Inside a spring cylinder of 203 bore, three nested springs press on a piston, which pulls a rod. Design the piston, for 200 cylinders a year. Put z = 0 at the rod's rear end, with z towards the springs.

- Rod: Ø45 from z 0 to 30, threaded M45 × 1.5. It must not unscrew.
- Outer spring: 197 outside, 155 inside, ends at z −4, 13.7 kN.
- Inner spring: stands on the collar of a plastic guide tube. The collar is Ø148, its bore Ø100, and it rests at z 5; 8.3 kN.
- Core spring: 96 outside, 74 inside, ends at z 10, 4.1 kN.

With the arm upright, the cylinder's rear cap comes as near as z −19.5, and a Ø60 boss on it as near as z −9.5. The piston must not rub on the bore.

The outer spring, the guide tube and the core spring rest at three heights, so the front is a staircase, and each step centres what stands round it. It is turned from C45 bar and blackened.

The Ø198 disc bears the outer spring and clears the bore by 2.5 mm all round. A Ø153 step fits inside that spring with 1 mm to spare each side. It also bears the guide tube's collar, which a Ø99.6 step centres. The core spring stands on that step, round a Ø72 pilot that reaches z 26.

The rod's thread engages over 26 mm. Under the full 26 kN, shear at its pitch line is about 26,000 / (π × 44 × 13) = 14 MPa. An M6 set screw through the pilot bears on the rod and stops it from turning.

The back face lies at z −16, with a Ø64 hollow up to z −6. The cap and its boss thus stay about 3.5 mm away at the nearest point, and the disc keeps 12 mm of thickness under the outer spring.

The model, in CadQuery:

```python
"""Piston."""

import cadquery as cq

LEAD = 0.8  # lead-in chamfers, and those of open holes
ROD_THREAD = 45
PISTON_D = 198
PISTON_LENGTH = 26
PISTON_BACK, PISTON_HOLLOW, OUTER_FOOT, GUIDE_FOOT, INNER_FOOT = -16, -6, -4, 5, 10  # its steps, from the rod's rear end; it reaches back over the rear cap's boss
OUTER_SPRING_WIRE, OUTER_SPRING_OUTER = 21, 197
CORE_SPRING_WIRE, CORE_SPRING_OUTER = 11, 96
RIB_OUTSIDE = OUTER_SPRING_OUTER - 2 * OUTER_SPRING_WIRE - 2
CORE_PILOT = CORE_SPRING_OUTER - 2 * CORE_SPRING_WIRE - 2
SPRING_GUIDE_BORE = 100
REAR_BOSS = 60
SET_SCREW = 6

# the stepped outside
piston = (
    cq.Workplane("XY", origin=(0, 0, PISTON_BACK))
    .circle(PISTON_D / 2)
    .extrude(OUTER_FOOT - PISTON_BACK)
    .edges("%CIRCLE")
    .chamfer(LEAD)
)
for diameter, low, high in (
    (RIB_OUTSIDE, OUTER_FOOT, GUIDE_FOOT),
    (SPRING_GUIDE_BORE - 0.4, GUIDE_FOOT, INNER_FOOT),
    (CORE_PILOT, INNER_FOOT, PISTON_LENGTH),
):
    step = (
        cq.Workplane("XY", origin=(0, 0, low))
        .circle(diameter / 2)
        .extrude(high - low)
        .faces(">Z")
        .edges()
        .chamfer(LEAD)
    )
    piston = piston.union(step)

# the rod's thread, and the hollow over the rear cap's boss
piston = (
    piston.faces(">Z")
    .workplane(origin=(0, 0, 0))
    .hole(ROD_THREAD)
    .faces("<Z")
    .workplane(origin=(0, 0, 0))
    .circle((REAR_BOSS + 4) / 2)
    .cutBlind(-(PISTON_HOLLOW - PISTON_BACK))
)
piston = piston.edges(cq.selectors.RadiusNthSelector(0)).chamfer(LEAD)
piston = piston.faces("<Z").edges(cq.selectors.RadiusNthSelector(0)).chamfer(LEAD)

# the set screw that bears on the rod
set_screw = (
    cq.Workplane("YZ", origin=(0, 0, (INNER_FOOT + PISTON_LENGTH) / 2))
    .circle(SET_SCREW / 2)
    .extrude(CORE_PILOT)
)

result = piston.cut(set_screw)
```
